Design the bed that a potato lies in while a pusher drives it through a square grid. It also joins the machine's two stands, whose facing sides are 210 mm apart, and is welded to both.

Take the pusher's axis as datum. The grid window is 81 mm square and stands on one corner, and the potato must slide into it without meeting a step. Beside the bed, the stands' upright ears begin 57 mm from the centre plane; their level shoulders lie 22 mm below the axis.

A lever 12 mm thick swings through the bottom of the bed on the centre plane. During the stroke it crosses the bottom anywhere from 85 to 195 mm behind the front stand.

Juice must drain by itself. The bed is washed by hand and touches food. Yearly need: 3,000.

A square window on its corner calls for a 90° V whose flanks lie 40.5 mm from the axis, flush with the window's lower sides. The V also centres a round potato sideways.

I make it from 2 mm 304 stainless sheet, laser cut and bent three times with 3 mm inside radii: once for the V and once for each lip. The radius at the bottom leaves no sharp corner for starch. The lips run level out to the ears, stiffen the long edges and give more length to weld. The part is 210 mm long, so its ends butt against both stands.

The lever's slot runs from 76 to 200 mm behind the front stand, beyond its travel at both ends. It reaches 10 mm up each flank, which leaves 14.1 mm across at the inner face, or 1 mm on each side of the lever. Its corners are rounded at 5 mm. Juice leaves through the same slot.

The part in OpenSCAD (millimetres):

```openscad
// Trough. A V with two level lips; the origin is the V's inner apex.

$fn = 96;

ROD_Y = 65;
ROD_Z = 128;
SPAN = 210;
EAR_R = 8;
WINDOW = 81;  // the square that the blades span
VEE = WINDOW / 2;  // from the pusher's axis to each flank, which runs flush into the window
LIP_Z = 106;
SHEET = 2;
SHEET_R = 3;
APEX_Z = ROD_Z - VEE * sqrt(2);
LIP_Y = ROD_Y - EAR_R;
SLOT_X = [76, 200];  // lever slot
SLOT_UP = 10;  // the slot's reach up each flank
SLOT_R = 5;

flank = LIP_Z - APEX_Z;
outer_r = SHEET_R + SHEET;

// centres of the bends
vee_bend = [0, SHEET_R * sqrt(2)];
lip_bend = [flank + outer_r * (sqrt(2) - 1), flank - outer_r];
far_bend = [-lip_bend[0], lip_bend[1]];

function arc(centre, r, start, end) =
    let (steps = ceil(abs(end - start) * $fn / 360))
    [for (i = [0:steps])
        let (a = start + (end - start) * i / steps)
        centre + r * [cos(a), sin(a)]];

module profile() {
    polygon(concat(
        // upper skin
        [[LIP_Y, flank]],
        arc(lip_bend, outer_r, 90, 135),
        arc(vee_bend, SHEET_R, 315, 225),
        arc(far_bend, outer_r, 45, 90),
        [[-LIP_Y, flank]],
        // lower skin
        [[-LIP_Y, flank - SHEET]],
        arc(far_bend, SHEET_R, 90, 45),
        arc(vee_bend, outer_r, 225, 315),
        arc(lip_bend, SHEET_R, 135, 90),
        [[LIP_Y, flank - SHEET]]
    ));
}

module slot() {
    linear_extrude(2 * (SHEET + SHEET_R), center = true)
        offset(r = SLOT_R)
            square([SLOT_X[1] - SLOT_X[0] - 2 * SLOT_R, 2 * (SLOT_UP - SLOT_R)], center = true);
}

module trough() {
    difference() {
        rotate([90, 0, 90])
            linear_extrude(SPAN)
                profile();

        for (side = [-1, 1])
            translate([(SLOT_X[0] + SLOT_X[1]) / 2, 0, 0])
                rotate([45 * side, 0, 0])
                    slot();
    }
}

trough();
```
